Background: a round toy robot needs a bumper at its front left that also hides a lead climbing past the spinning flywheel. The same piece, turned half round, serves the rear. Datum: the body's centre at mid-height, x to the robot's left, y forward, z up.

Requirements:
- Clear the body: 21.4 mm high, radius 46.5 at its widest.
- House a 1 mm lead at x 24.5, y 40.6, from z −14 to +12.6, which then runs back over the body's top. It comes forward under the body from a solder tag on the cell box, at x 24.7 to 27.7, which reaches y 28.6 and down to z −15.
- Clear the two forks that hold this lead on the body's upper and lower rims: 3.2 mm wide about x 24.5, out to y 41.6, at 9.4 to 10.7 mm above and below mid-height.
- Straddle two ribs on that top, 4.4 mm over their outer faces, centred on x 24.5, y 29 to 33.
- Slide on from the front. A cover then comes down over the upper end. Its arched socket has radius 5.8 about x 24.5, z 12.6, open at y 28.6, with a slot 5.0 wide at y 23.6 to 25.5 reaching up to z 20.4.
- Stop short of a cell box at y 28.3 below the body.
- Take a fall of the 236 g robot from 750 mm.
- 100,000 a year.

Bumper and wire duct in one suggests a hollow C that grips the body from above and below. I mould it in ABS, which is tough enough for knocks. The core fills the hollow and the mouth in one draw from behind.

The outline is a tall slot, 11.4 mm wide at the back and tapering 3° a side to 9.2 mm at the front, so it releases easily and enters the socket. The side walls are 1.2 mm and the front 1.5 mm, where it is hit. A groove 0.4 mm deep runs down the front and leaves 1.1 mm behind it. The front is bevelled above and below.

The mouth is about 0.2 mm higher than the body at the body's rim and widens toward its open end, so the arm slides on easily. Lips straddle the two ribs and hold it sideways. Their gap is 4.7 mm at the front and, with the draft, 4.9 mm at the ribs, which leaves about 0.25 mm a side. The lead's two forks stand in the same gap with at least 0.7 mm a side, and end 1 mm short of the front wall. A lug 4.6 mm wide and 1.6 mm long stands on the upper end. The cover's slot drops over it, so the arm needs no screw. The lower leg ends at y 28.4, just clear of the cell box. The solder tag just enters its hollow, and the lower lips stop at y 30.1 to clear it.

The part in OpenSCAD (millimetres):

```openscad
/*
Arm left. A hollow bumper; a cell's wire climbs past the flywheel inside it.

Here z counts from the wheel's axle, 35 below the body's mid-height, and the front is at -y; +x is the robot's left.
*/

$fn = 96;

DRAFT = 0.7; // degrees
LEAST_DRAFT = 0.55;
PLAY = 0.1; // a side, between pieces at rest
MID = 35; // mid-height of the body
DECK = 45.7;
BAND_RIB_R = 46.5;
ARM_X = 24.5; // middle of the front face, and its angle
ARM_Y = 44.5;
ARM_SKEW = 10;
ARM_ARCHES = [20.6, 47.6]; // heights of their centres
ARM_R = 5.7; // the arch where it ends in the cover
ARM_TAPER = 3;
ARM_END = 23.8;
ARM_CREASE = 12.1;
ARM_BEVEL = 38;
ARM_GROOVE = 3.5;
ARM_LIP_GAP = 4.6;
ARM_LUG_W = 4.6;
ARM_LUG_L = 1.6;
ARM_LUG_TOP = 54.4;
CHEST_TOP = 56.4;
SOCKET_FRONT = 28.6;
HOLDER_Y = 28.3;
SIDES = [-1, 1];
EPS = 0.01;

// Turns x and y into x and z, with levels along -y
module front() {
    rotate([90, 0, 0]) children();
}

// A rectangular block from level start to level end, narrowing on its way
module block(x0, x1, y0, y1, start, end, draft = DRAFT) {
    width = abs(x1 - x0);
    height = abs(y1 - y0);
    length = abs(end - start);
    narrowing = 2 * length * tan(draft);
    translate([(x0 + x1) / 2, (y0 + y1) / 2, start])
        mirror([0, 0, end > start ? 0 : 1])
            linear_extrude(height = length, scale = [1 - narrowing / width, 1 - narrowing / height])
                square([width, height], center = true);
}

// A slot between the arches' centres from level start to level end, narrowing on its way
module arches(radius, start, end, draft = DRAFT) {
    length = end - start;
    hull()
        for (z = ARM_ARCHES)
            translate([ARM_X, z, start])
                cylinder(h = length, r1 = radius, r2 = radius - length * tan(draft));
}

// All that lies behind an arm's skewed and bevelled front, less inset
module arm_front(inset) {
    crease = ARM_CREASE - inset * tan(ARM_BEVEL / 2);
    rise = 12;
    bevel = inset + rise * tan(ARM_BEVEL);
    translate([ARM_X, -ARM_Y, MID])
        rotate([0, 0, ARM_SKEW])
            rotate([90, 0, 90])
                linear_extrude(height = 30, center = true)
                    polygon([
                        [inset, crease],
                        [inset, -crease],
                        [bevel, -crease - rise],
                        [40, -crease - rise],
                        [40, crease + rise],
                        [bevel, crease + rise]
                    ]);
}

// The room that body and cell holder take out of an arm
module arm_mouth() {
    half = DECK - MID + 0.03;
    intersection() {
        rotate([90, 0, 90])
            linear_extrude(height = BAND_RIB_R + 1)
                polygon([
                    [-BAND_RIB_R - 1, MID - half + 0.05],
                    [-20, MID - half - 0.22],
                    [-20, MID + half + 0.22],
                    [-BAND_RIB_R - 1, MID + half - 0.05]
                ]);
        cylinder(h = CHEST_TOP, r = BAND_RIB_R + PLAY, $fn = 480);
    }
    front() block(ARM_X - 10, ARM_X + 10, 10, MID, 20, HOLDER_Y + PLAY, 0);
}

module room() {
    difference() {
        intersection() {
            front() arches(ARM_R - 1.2 + EPS * tan(ARM_TAPER), ARM_END - EPS, ARM_Y + 3, ARM_TAPER);
            arm_front(1.5);
        }
        // Lips that lie on the body's top and underside
        for (side = SIDES, i = SIDES)
            front()
                block(ARM_X + i * ARM_LIP_GAP / 2, ARM_X + i * 8,
                      MID + side * (DECK - MID - 2), MID + side * (DECK - MID + 1.4),
                      ARM_Y + 3 + EPS, SOCKET_FRONT + (side < 0 ? 1.5 : 0), LEAST_DRAFT);
    }
}

module groove() {
    length = 11;
    difference() {
        front()
            arches(ARM_GROOVE / 2 - length * tan(DRAFT), ARM_Y + 3 - length, ARM_Y + 3, -DRAFT);
        arm_front(0.4);
    }
}

difference() {
    union() {
        intersection() {
            front() arches(ARM_R, ARM_END, ARM_Y + 3, ARM_TAPER);
            arm_front(0);
        }
        front()
            block(ARM_X - ARM_LUG_W / 2, ARM_X + ARM_LUG_W / 2, ARM_LUG_TOP - 3, ARM_LUG_TOP,
                  ARM_END, ARM_END + ARM_LUG_L);
    }
    room();
    groove();
    arm_mouth();
}
```
